A palletizing robot's gripper bolts to this flange, which turns with the inner ring of the wrist bearing.

- Gripper side: ISO 9409-1-200-6-M16. Six M16 threads on a 200 mm circle, a 125 mm centring bore, a 12 mm dowel hole on the same circle.
- Bearing side: inner ring with a 160 mm bore and twelve holes for M10 on a 184 mm circle. The screws pass through the flange and the ring into a gear wheel behind.
- The outer ring stands still and begins at 220 mm diameter, level with the inner one; the flange must not rub on it. Nor may it touch the heads of that ring's M10 screws, which are 16 mm wide, sit on a 270 mm circle and stand 10 mm out on the flange's side.
- An air coupling and a signal socket, each with an M16 thread 36 mm long and a head 22 mm high, sit near the centre. They may not stand out past the gripper's face.
- Load: 1,000 kg hanging, and 1,190 N m of turning torque.
- 12 a year.

Two bolt patterns share nearly the same circle, so their angles matter most. I set the M10 screws 15° away from the M16 threads. The 18 mm counterbores for their heads then keep over 9 mm of steel to the threads. The counterbores are 12 mm deep and sink the heads under the gripper's face.

The body is turned from C45, 250 mm in diameter and 40 mm thick. That takes threads 26 mm deep without breaking through. On the bearing side a land of 208 mm diameter stands 3 mm proud, so only the inner ring is touched. The outer ring's screw heads reach in to 254 mm diameter, so the 250 mm rim turns inside them with 2 mm to spare all round. A spigot of 159.98 mm, 15 mm long, centres the flange in the ring.

The 125 mm centring bore is made 25 mm deep, and the two fittings with their 22 mm heads disappear in it. They screw into M16 threads, 36 mm apart, in the 33 mm floor.

All holes are made in one set-up, so the patterns stay true to each other.

CAD program (build123d, mm):

```python
"""Tool flange."""

import math
from build123d import *

X = Vector(1, 0, 0)
Z = Vector(0, 0, 1)


def grid(xs, ys):
    return [(x, y) for x in xs for y in ys]


def both(value):
    return (-value, value)


def ring(d, count, first=0):
    """Points on a bolt circle."""
    angles = [math.radians(first + 360 * k / count) for k in range(count)]
    return [(d / 2 * math.cos(a), d / 2 * math.sin(a)) for a in angles]


CLEAR = {3: 3.4, 4: 4.5, 5: 5.5, 6: 6.6, 8: 9, 10: 11, 12: 13.5, 16: 17.5, 20: 22}  # ISO 273, medium
PITCH = {3: 0.5, 4: 0.7, 5: 0.8, 6: 1, 8: 1.25, 10: 1.5, 12: 1.75, 16: 2, 18: 1, 20: 2.5, 24: 1.5}  # M18 and M24 are fine threads
FIT = 0.02
LEAD_IN = 1
TOOL_D = 250
TOOL_T = 40
TOOL_CIRCLE, TOOL_BORE, TOOL_POCKET, TOOL_DOWEL = 200, 125, 25, 12  # ISO 9409-1-200-6-M16
TOOL_PORTS = grid(both(18), (0,))
TOOL_COUNTERBORE = 12
SLEW_BORE = 160
SLEW_INNER = ring(184, 12, 15)
SLEW_LAND = 208
SLEW_STEP = 3
SLEW_SPIGOT = 15


def drill(points, d, on=Plane.XY, depth=None):
    """Holes square to a plane: right through, or depth deep."""
    with Locations(on), Locations(*points):
        Hole(d / 2, depth)


def drill_blind(points, d, depth, on):
    """Blind holes, with the drill's point."""
    drill(points, d, on, depth)
    with Locations(on.offset(-depth)), Locations(*points):
        Cone(0, d / 2, 0.3 * d, align=(Align.CENTER, Align.CENTER, Align.MAX), mode=Mode.SUBTRACT)


def tap(points, d, depth, on):
    """Blind threads, with the tap drill's hole under them."""
    drill(points, d, on, depth)
    drill_blind(points, d - PITCH[d], depth + 3 * PITCH[d], on)


def face_of(points):
    return Face(Wire.make_polygon([Vector(*p) for p in points]))


def side(way, out, along):
    """The face that looks along way, so far from the origin; its x runs along."""
    return Plane(way * out, x_dir=along, z_dir=way)


def chamfered(profile):
    """A profile of (r, z) corners; a third number chamfers that corner."""
    points = []
    for k, (r, z, *size) in enumerate(profile):
        corner = Vector(r, z)
        ways = [(Vector(*profile[n % len(profile)][:2]) - corner).normalized() for n in (k - 1, k + 1)]
        points += [(p.X, p.Y) for p in ([corner + way * size[0] for way in ways] if size else [corner])]
    return points


def turned(profile, mode=Mode.ADD, axis=Axis.Z):
    """Revolves an (r, z) profile about Z, or about X."""
    points = [(r, 0, z) if axis == Axis.Z else (z, 0, r) for r, z in chamfered(profile)]
    revolve(face_of(points), axis, mode=mode)


SPIGOT_R = (SLEW_BORE - FIT) / 2
TOOL_LAND = TOOL_T + SLEW_STEP
TOOL_FLANGE = [(0, TOOL_POCKET), (TOOL_BORE / 2, TOOL_POCKET), (TOOL_BORE / 2, 0, LEAD_IN), (TOOL_D / 2, 0, 2), (TOOL_D / 2, TOOL_T, 1), (SLEW_LAND / 2, TOOL_T),
               (SLEW_LAND / 2, TOOL_LAND), (SPIGOT_R, TOOL_LAND), (SPIGOT_R, TOOL_LAND + SLEW_SPIGOT, LEAD_IN), (0, TOOL_LAND + SLEW_SPIGOT)]

face = side(-Z, 0, X)
with BuildPart() as flange:
    turned(TOOL_FLANGE)
    drill(SLEW_INNER, CLEAR[10])
    drill(SLEW_INNER, 18, face, TOOL_COUNTERBORE)
    tap(ring(TOOL_CIRCLE, 6, 30), 16, 26, face)
    drill([(TOOL_CIRCLE / 2, 0)], TOOL_DOWEL, face, 16)
    drill(TOOL_PORTS, 16)

result = flange.part
```
